At the back of a robot joint's motor, one part must close the motor carrier, hold the rear rotor bearing and carry the brake. Let the bearing's front face be the datum: the bearing is a 6805 (25 × 37 × 7 mm); the carrier has an 85.06 mm bore, is 90 mm across and ends 8 mm behind the datum, with three countersunk M3 holes through its wall at 4 mm, at 60°, 180° and 300°. The brake's face lies at 10 mm, with a 38 mm locating bore and three M3 screws on a 64 mm circle at 0°, 120° and 240°, which reach 5.4 mm past that face. A 29 mm hub on the shaft turns from 11 mm rearward, and the windings end 1 mm before the datum. Rotor thrust is estimated at 280 N either way and brake torque is 3.2 N m; 1000 are needed a year.

Bearing, carrier and brake must share one axis, so I turn their seats on a single 6061-T6 plate and anodise it. An 8 mm spigot fits the carrier with about 0.01 mm of play, and a 2 mm flange stops on its end.

The bearing pocket is 7 mm deep, with a lip behind it that takes rearward thrust. Forward thrust falls on the retaining compound: 280 N over π × 37 × 7 mm² is 0.34 MPa. The lip's 30.8 mm opening clears the 29 mm hub.

A low pilot of nearly 38 mm centres the brake. Its three M3 threads run through the plate and each carry 3.2 / (3 × 0.032) = 33 N from braking. Three radial M3 threads hold the plate in the carrier. They lie 60° from the brake's threads, so the holes do not meet.

The model, in build123d:

```python
"""Large rear plate."""

from collections import namedtuple
from math import radians, tan
from types import SimpleNamespace as Sizes
from build123d import *

CAST_RADIUS = 3
FIT = 0.02
CLOSE_FIT = 0.005
GLUE_GAP = 0.03
PRESS = 0.01
LEAD_IN = 0.5
Thread = namedtuple("Thread", "pitch clear head sunk key")
METRIC = {2: Thread(0.4, 2.4, 3.8, 0, 1.5), 2.5: Thread(0.45, 2.9, 4.5, 5.6, 2), 3: Thread(0.5, 3.4, 5.5, 6.72, 2.5),
          4: Thread(0.7, 4.5, 7, 8.96, 3), 5: Thread(0.8, 5.5, 8.5, 0, 4), 6: Thread(1, 6.6, 10, 0, 5), 8: Thread(1.25, 9, 13, 0, 6)}
HEAVY_SEAM = dict(band=2, collar=10, slide=2, spigot_length=14, spigot_wall=13, seam_screw=(5, 10), screw_at=5)
NECK_STEP = 0.5
NOSE_STEP = 0.7
Diamond = namedtuple("Diamond", "head head_length shank shank_length")
LARGE_PIN = Diamond(5, 4, 4, 6)
POSTS = (60, 180, 300)
BRAKE_SCREWS = (0, 120, 240)
ARM_DRIVE = dict(
    drive="Arm", bearing=("6805", 12.5, 14.4, 18.5, 7), input_seal=(16, 4), shaft_bore=10, rotor_seat=14, cam_press=0.025, rotor_stop=15.5, flat=0.7,
    snap_ring=("SW25", 12, 1.5), tube=9, tube_seal=3, tube_bush=4, tube_boss=13, tube_seat=9, carrier_wall=2.5, carrier_flange=4, plate_spigot=8, plate_flange=2, plate_screw=(3, 8),
    lead_hole=10, lead_slot=4, brake=36, brake_pilot=19, brake_disc=28, post_circle=32, post_screw=3, brake_screw=16, post_stud=6, board_screw=8,
    reader=1.6, ring=23, ring_length=7, ring_gap=2, set_screw=(3, 4), board=45, neck_plug="Power", motor_plug="Motor", plug_face=40, motor_face=42,
    tube_bend=12.5, cable_way=52, motor_wire=2.6, cap_post=13, cap_risers=(0, 30, 0), heat_plate=3)
WAVE_GAP = 0.6
WINDING_GAP = 1
SPLINE_PILOT = 3.5
BRAKE_PILOT = 1.5
WELL_DEPTH = 4.3


def joint_size(**sizes):
    """The sizes of one joint (radii, not diameters), and its stations along the axis from the housing's front face."""
    s = Sizes(**sizes)
    s.neck_radius = s.radius - NECK_STEP
    s.collar_radius = s.neck_radius - s.band
    s.gland = s.spigot - NOSE_STEP
    s.seam_angles = evenly(s.seam_screws)
    s.gear_angles, s.output_angles, s.carrier_angles = evenly(s.gear_screws), evenly(s.output_screws), evenly(s.carrier_screws)
    _, s.journal, s.inner_ring, s.bearing_seat, s.bearing_width = s.bearing
    s.snap_name, s.snap_root, s.snap_height = s.snap_ring
    s.shaft_end = s.journal - 0.5
    s.cam_bore = s.shaft_end - 0.5
    s.flange_front = -s.slide - s.spigot_length
    s.tube_front = s.hub_at - s.tube_seat
    s.carrier_at = s.cup_at + s.cup_length
    s.spline_at = s.carrier_at - SPLINE_PILOT - s.spline_width
    s.cam_length = s.spline_width - 0.5
    s.carrier_radius = s.stator + s.carrier_wall
    s.bearing_at = s.carrier_at - 0.5 + s.input_seal[1]
    s.washer_at = s.bearing_at - WAVE_GAP
    s.floor_at = s.bearing_at + s.bearing_width
    s.stack_at = s.floor_at + WINDING_GAP + s.winding
    s.leads_at = s.stack_at + s.stack + s.winding / 2
    s.plate_at = s.stack_at + s.stack + s.winding + WINDING_GAP
    s.snap_at = s.plate_at + s.bearing_width
    s.brake_at = s.plate_at + s.plate_spigot + s.plate_flange
    s.posts_at = s.brake_at + s.brake_length
    s.reader_at = s.posts_at + s.posts[0]
    s.board_at = s.reader_at + s.reader + s.posts[1]
    s.shaft_length = s.reader_at - s.ring_gap - s.spline_at
    s.output_ring_at = s.reader_at + s.reader + s.ring_gap
    s.tube_length = s.output_ring_at + s.ring_length + 0.5 - s.tube_front
    s.boss_at = s.top - WELL_DEPTH - s.cap_wall
    return s


def evenly(count):
    return tuple(360 * (k + 0.5) / count for k in range(count))


LARGE = joint_size(
    name="Large", radius=68, blend=9, rim=52.5, slope=0.31, top=81, cap_edge=5, cap_wall=2.5, cap_circle=58.5, lug=4, lug_spot=5,
    relief_top=8, relief_slope=0.45, relief_apex=-36, relief_flank=0.93, relief_tip=9, relief_wing=35,
    # Strain-wave reducer of size 32, its motor and its brake
    spigot=60, seam_screws=28, gear_size=32, ratio=120, gear_flange=65, seat=10, seat_ring=8, seat_bore=56.5, gear_circle=60.5, gear_screw=(4, 12), gear_screws=24,
    gear_cord=1.5, gear_body=56.2, hub_at=-10, hub=48, race=54, race_at=14, roller=4, output_seal=(53, 4.5),
    cup=41, cup_boss=26, cup_at=0, cup_length=44, spline_width=14, spline_rim=47, pilot=43.5, output_circle=37, output_screw=(8, 16), output_screws=8, output_pin=LARGE_PIN,
    carrier_circle=50, carrier_screw=(4, 10), carrier_screws=6, pocket=(22, 38), stator=42.5, stator_bore=29.5, stack=26, winding=7,
    gear_limits=(281, 459, 892), gear_grams=(223, 186, 76, 659, 428, 101, 340), motor="2.9 N m 25 A", motor_grams=(495, 175), rated=240, peak=450, speed=210,
    drive_name="Arm", brake_length=19, brake_watts=10, brake_torque=3.2, brake_grams=(365, 35), posts=(10, 12), tube_plug="Power", inlet="tube",
    **HEAVY_SEAM, **ARM_DRIVE)
Drilling = namedtuple("Drilling", "kind d depth places sink pitch spare", defaults=(0, 0, 2))  # kinds: drill, tap, ream; spare: pitches drilled beyond the tap
POINT = tan(radians(90 - 118 / 2))


def broken(corners):
    """A closed profile; a third number at a corner is its chamfer."""
    points = []
    for before, corner, after in zip([corners[-1], *corners], corners, [*corners[1:], corners[0]]):
        at = Vector(*corner[:2])
        cuts = [at + (Vector(*other[:2]) - at).normalized() * corner[2] for other in (before, after)] if corner[2:] else [at]
        points += [(round(p.X, 4), round(p.Y, 4)) for p in cuts]
    return points


def round_off(corners, radius):
    """Fillets these corners of the sketch that is being built."""
    for corner in corners:
        fillet(vertices().sort_by_distance(corner)[0], radius)


def outline(corners, plane=Plane.XZ, rounded=(), radius=CAST_RADIUS):
    with BuildSketch(plane) as sketch:
        with BuildLine():
            Polyline(*broken(corners), close=True)
        make_face()
        round_off(rounded, radius)
    return sketch.sketch


def turned(corners, rounded=(), radius=CAST_RADIUS):
    with BuildPart() as part:
        revolve(outline(corners, Plane.XZ, rounded, radius), Axis.Z)
    return part.part


def from_rear(radius, z, angles):
    """Places on a circle, for what goes in toward -z."""
    return [Rot(0, 0, a) * Pos(radius, 0, z) for a in angles]


def from_outside(radius, z, angles):
    return [at * Rot(0, 90, 0) for at in from_rear(radius, z, angles)]


def tapped(size, depth, places, pitch=0):
    return Drilling("tap", size, depth, places, 0, pitch or METRIC[size].pitch)


def pilot_hole(hole):
    """Diameter and full depth of what is drilled first."""
    if hole.kind == "tap":
        return round(hole.d - hole.pitch, 2), hole.depth + hole.spare * hole.pitch
    return (round(hole.d - 0.2, 1), hole.depth + 0.5) if hole.kind == "ream" else (hole.d, hole.depth)


def drill(*holes):
    """Cuts the holes in the part that is being built."""
    for hole in holes:
        r, (core, deep) = hole.d / 2, pilot_hole(hole)
        mouth = [(hole.sink / 2 + 0.1, 0.1), (r, r - hole.sink / 2)] if hole.sink else [(r, 0.1)]
        step = [(r, -hole.depth), (core / 2, -hole.depth)] if deep > hole.depth else []
        bit = turned([(0, 0.1), *mouth, *step, (core / 2, -deep), (0, -deep - POINT * core / 2)])
        with Locations(*hole.places):
            add(bit, mode=Mode.SUBTRACT)


def rear_plate_profile(s):
    """A close fit in the carrier's end, with z = 0 at the bearing's front face. It locates the rotor by the rear bearing, and the brake by a pilot."""
    lip, spigot, top, pilot = s.inner_ring + 1, s.stator + GLUE_GAP - CLOSE_FIT, s.plate_spigot + s.plate_flange, s.brake_pilot - FIT
    return [(s.bearing_seat + PRESS, 0, LEAD_IN), (spigot, 0, LEAD_IN), (spigot, s.plate_spigot), (s.carrier_radius, s.plate_spigot), (s.carrier_radius, top, 0.3),
            (pilot, top), (pilot, top + BRAKE_PILOT, 0.3), (lip, top + BRAKE_PILOT), (lip, s.bearing_width), (s.bearing_seat + PRESS, s.bearing_width)]


def rear_plate_holes(s):
    top = s.plate_spigot + s.plate_flange
    return [tapped(s.post_screw, top + 1, from_rear(s.post_circle, top, BRAKE_SCREWS)),
            tapped(s.plate_screw[0], s.plate_screw[1] - s.carrier_wall + 1.5, from_outside(s.stator, s.plate_spigot / 2, POSTS))]


s = LARGE

with BuildPart() as part:
    revolve(outline(rear_plate_profile(s)), Axis.Z)
    drill(*rear_plate_holes(s))

result = part.part
```
